The hub of a four-armed drone is a sandwich, and this part closes it from above. 120 are needed a year.

Datum: hub centre, arms along ±x and ±y. Each pattern repeats every 90 degrees.
- Arm clamps below, with M4 threads at x 94 and 143, y ±15, and 5 mm dowels at x 118.5, y ±23, which stand 2.5 mm above the clamps, with a 0.4 mm chamfer at the tip.
- M3 posts from below at radius 147, at 30 and 60 degrees.
- A tray above, on posts with M3 studs at (100, -45).
- A 112 mm square circuit board in the middle, which must stay reachable from above.
- The cover leaves a radius of 157 mm.

A hard landing puts 5.5 kN in the plane of this part at each arm, through that arm's two dowels. It works outdoors under a cover, and every gram costs flight time.

All loads lie in the plane, so a flat sheet does the job. I laser-cut it from 3 mm 6061-T6 and anodise it; a new hole pattern then costs no tooling. Each dowel brings 2.75 kN. Below its chamfer it bears on 2.1 mm of the sheet, and on 5 x 2.1 mm that is 262 MPa of bearing pressure, just below the metal's yield of about 275 MPa.

The disc has a radius of 155 mm, which leaves 8 mm from the post holes' centres to the edge. The dowel holes are 5.05 mm, so that they locate the clamps, while the screw holes are 4.5 and 3.4 mm and only clamp. The laser holds only about 0.1 mm, so it cuts the dowel holes at 4 mm, and a CNC mill finishes them to size before anodising. The tray's four holes are tapped M3 in the sheet.

A 136 mm square opening with 30 mm corners lets the board out upward and saves about 140 g. Four 52 mm windows between the arms save another 70 g.

CAD program (CadQuery, mm):

```python
"""Upper plate, with its underside on z = 0, which is 25 mm above the hub centre."""

from math import atan2, cos, degrees, hypot, radians, sin
import cadquery as cq

ARMS = range(4)
RUNNING = 0.05
TUBE_START = 84  # where the arm clamps begin, from the hub centre
CLEAR = {3: 3.4, 4: 4.5, 5: 5.5}
PLATE_T = 3
UPPER_PLATE_R = 155
OPENING, WINDOW_D, WINDOW_R = 136, 52, 120
CLAMP_LENGTH = 69
CLAMP_R = TUBE_START + CLAMP_LENGTH / 2
CLAMP_BOLTS_AT = (49, 45)
CAP_SCREWS_AT = (CLAMP_BOLTS_AT[0], 30)
ROOT_DOWEL_D = 5
ROOT_DOWEL_Y = 23
STANDOFF_R, STANDOFF_ANGLES = 147, (30, 60)
TRAY_POST_AT = (100, -45)


def polar(r, angle):
    return r * cos(radians(angle)), r * sin(radians(angle))


def turned(point, angle):
    return polar(hypot(*point), degrees(atan2(point[1], point[0])) + angle)


def fourfold(*points):
    return [turned(p, 90 * i) for i in ARMS for p in points]


def corners(length, width, x=0, y=0):
    return [(x + a * length / 2, y + b * width / 2) for a in (-1, 1) for b in (-1, 1)]


CAP_SCREWS = fourfold(*corners(*CAP_SCREWS_AT, CLAMP_R))
ROOT_DOWELS = fourfold((CLAMP_R, -ROOT_DOWEL_Y), (CLAMP_R, ROOT_DOWEL_Y))
STANDOFFS = fourfold(*[polar(STANDOFF_R, a) for a in STANDOFF_ANGLES])

opening = cq.Workplane("XY").rect(OPENING, OPENING).extrude(PLATE_T).edges("|Z").fillet(30)
plate = cq.Workplane("XY").circle(UPPER_PLATE_R).extrude(PLATE_T).cut(opening)

for points, d in ((CAP_SCREWS, CLEAR[4]), (ROOT_DOWELS, ROOT_DOWEL_D + RUNNING), (STANDOFFS, CLEAR[3]), (fourfold(polar(WINDOW_R, 45)), WINDOW_D),
                  (fourfold(TRAY_POST_AT), 3)):
    plate = plate.faces(">Z").workplane(origin=(0, 0, 0)).pushPoints(points).hole(d)

result = plate
```
